The turret of a robot arm is a hollow casting, with a hand opening on one side for laying cables. This part closes the opening once the cables are in.

Sizes are from the centre of the screw pattern, looking at the face.

- The opening is 70.5 wide and 39.5 high, within 1 mm of central.
- Four M4 threads, 10 mm screws, on 81 × 46.
- The milled face is 91 wide and ends 28 above centre. At 30 below centre it stops at a cast shoulder that stands 3 mm proud.
- IP40, which stops solids of 1 mm and over; liquid gasket keeps out the dust as well.
- No load beyond a hand leaning on it.
- It comes off for service. 300 a year.

Nothing here asks for more than flat sheet. DC01 steel, 2 mm thick, is laser-cut and painted. It stays flat between screws 81 mm apart and presses the liquid gasket evenly, without ribs or folded edges.

The outline is 93 × 58 mm with 6 mm corners. It overhangs the milled face by about 1 mm at the sides and the top, so small shifts of the cast edge don't show and no bare metal is left on those three sides. At the bottom it ends 29 mm below centre, which leaves 1 mm to the cast shoulder; any lower and it could ride up on it. That 1 mm strip of the milled face is bare, so the liquid gasket that squeezes out is smoothed over it.

The four holes are 4.5 mm for M4. The corner radii are struck from the screw centres, so the edge runs 6 mm from each screw's centre all round its corner, which leaves 3.75 mm of sheet beside the hole.

The part in CadQuery (millimetres):

```python
"""Right turret lid. Looking at the face, x is to the right and y is up; z = 0 lies on the milled face, and the screw pattern's centre is at x = -17.5, y = 70."""

import cadquery as cq

clearances = {3: 3.4, 4: 4.5, 5: 5.5, 6: 6.6, 8: 9, 10: 11, 16: 17.5}

lid_thick = 2
centre = (-17.5, 70)
wide, high = 93, 58
corner_r = 6
bolt_size = 4
bolt_spacing = (wide - 2 * corner_r, high - 2 * corner_r)  # the screws share the corners' centres

result = (
    cq.Workplane("XY", origin=(*centre, 0))
    .rect(wide, high)
    .extrude(lid_thick)
    .edges("|Z")
    .fillet(corner_r)
    .faces(">Z")
    .workplane(origin=(*centre, lid_thick))
    .rarray(*bolt_spacing, 2, 2)
    .hole(clearances[bolt_size])
)
```
